**Drives a robot's carriage along a fixed rack**
- Rack: module 2, 20°, 24 mm high, with teeth of full thickness. The mesh needs about 0.1 mm of backlash.
- Gearbox shaft, pointing down: 22 mm with a 6 mm key 32 long, 36 mm from shoulder to end, M8 thread in the end.
- Datum: the shaft's shoulder. The rack lies from 17 to 41 mm below it.
- The retaining washer is 28 across and 3 thick, under an M8 button head 4.4 high. Nothing may hang more than 46 mm below the shoulder.
- The gearbox gives 15 Nm rated and 30 Nm peak at 300 rpm. The carriage needs at least 450 N rated and 0.85 m/s.
- Reversing duty, light grease, paint mist. 60 a year.

Speed asks for a pitch radius of at least 27 mm and force allows 33 at most. Thirty teeth of module 2 give 30 mm: 0.94 m/s and 500 N.

The blank is turned from 16MnCr5, broached, hobbed and case-hardened, and its bore is ground. At 1,000 N peak the tooth root sees about 1,000 / (24 × 2 × 0.36) = 58 MPa, so hardening is there for wear. The teeth are 0.12 mm thinner than standard, which gives the backlash.

The toothed part is 25 wide and covers the rack. A 44 mm hub, 17 long, fills the height up to the shaft's shoulder. In the lower end a recess of 30 × 5.5 takes the washer. Its floor lies 0.5 mm beyond the shaft's end, so the screw clamps the pinion and not the shaft.

The model, in FreeCAD:

```python
"""Pinion, as it hangs on the shaft: z = 0 is its lower end, and the shaft's shoulder lies at z = 42."""

import math
import FreeCAD as App
import Part
from FreeCAD import Vector

Z = Vector(0, 0, 1)
PARALLEL_KEY = {8: (3, 1.2), 10: (3, 1.2), 14: (5, 2), 19: (6, 2.5), 20: (6, 2.5), 22: (6, 2.5)}  # DIN 6885 by the shaft: width, height above it
KEY_ROOM = 0.3  # over a key's back
LEAD_IN = 0.5
BEAM_HEIGHT = 150
BEAM_BOTTOM = 45
BEAM_TOP = BEAM_BOTTOM + BEAM_HEIGHT
MODULE = 2
BACKLASH = 0.12  # taken off the pinion alone
PLATE_THICK = 25
SEAT_Z = 262
UNDER_Z = SEAT_Z - PLATE_THICK
PINION_TEETH = 30
PINION_Z, PINION_FACE, PINION_HUB = BEAM_TOP + 5, 25, 44
DRIVE_Z = UNDER_Z + 11
DRIVE_PLATE = (96, 128, 6)
GEARBOX_SHAFT, GEARBOX_SHOULDER, GEARBOX_NOSE = 22, 12, 48
END_WASHER = (28, 9, 3)  # DIN 440 M8
PINION_HEIGHT = DRIVE_Z + DRIVE_PLATE[2] - GEARBOX_SHOULDER - PINION_Z
PINION_RECESS = PINION_HEIGHT - (GEARBOX_NOSE - GEARBOX_SHOULDER) - 0.5  # the end washer bears on the pinion, clear of the shaft


def spun(points):
    """A solid of revolution about z through (radius, z)."""
    corners = [Vector(r, 0, z) for r, z in points]
    profile = Part.Face(Part.makePolygon(corners + corners[:1]))
    return profile.revolve(Vector(0, 0, 0), Z, 360)


def keyway(bore, z0, z1):
    """A hub's keyway, on +x."""
    width, rise = PARALLEL_KEY[bore]
    return Part.makeBox(bore / 2 + rise + KEY_ROOM, width, z1 - z0, Vector(0, -width / 2, z0))


def spur(teeth):
    """A 20 degree involute wheel with a tooth on +x."""
    pitch, pressure = MODULE * teeth / 2, math.radians(20)
    base, root, tip = pitch * math.cos(pressure), pitch - 1.25 * MODULE, pitch + MODULE

    def polar(r, angle):
        return Vector(r * math.cos(angle), r * math.sin(angle), 0)

    def flank_point(tooth, side, r):
        roll = math.acos(min(base / r, 1))
        half = (math.pi * MODULE / 2 - BACKLASH) / (2 * pitch) + math.tan(pressure) - pressure - math.tan(roll) + roll
        return polar(r, math.tau * tooth / teeth + side * half)

    edges = []
    for k in range(teeth):
        edges += [
            Part.LineSegment(flank_point(k, -1, root), flank_point(k, -1, base)).toShape(),
            Part.Arc(*(flank_point(k, -1, r) for r in (base, pitch, tip))).toShape(),
            Part.Arc(flank_point(k, -1, tip), polar(tip, math.tau * k / teeth), flank_point(k, 1, tip)).toShape(),
            Part.Arc(*(flank_point(k, 1, r) for r in (tip, pitch, base))).toShape(),
            Part.LineSegment(flank_point(k, 1, base), flank_point(k, 1, root)).toShape(),
            Part.Arc(flank_point(k, 1, root), polar(root, math.tau * (k + 0.5) / teeth), flank_point(k + 1, -1, root)).toShape(),
        ]
    return Part.Face(Part.Wire(edges))


def make_pinion():
    wheel = spur(PINION_TEETH).extrude(Z * PINION_FACE)
    hub = spun([
        (0, PINION_FACE),
        (PINION_HUB / 2, PINION_FACE),
        (PINION_HUB / 2, PINION_HEIGHT - LEAD_IN),
        (PINION_HUB / 2 - LEAD_IN, PINION_HEIGHT),
        (0, PINION_HEIGHT),
    ])
    recess, bore, size = END_WASHER[0] / 2 + 1, GEARBOX_SHAFT / 2, 0.3
    inside = spun([
        (0, 0),
        (recess + size, 0),
        (recess, size),
        (recess, PINION_RECESS),
        (bore, PINION_RECESS),
        (bore, PINION_HEIGHT - size),
        (bore + size, PINION_HEIGHT),
        (0, PINION_HEIGHT),
    ])
    pinion = wheel.fuse(hub).removeSplitter()
    return pinion.cut(inside).cut(keyway(GEARBOX_SHAFT, 0, PINION_HEIGHT)).removeSplitter()


result = make_pinion()
Part.show(result)
```
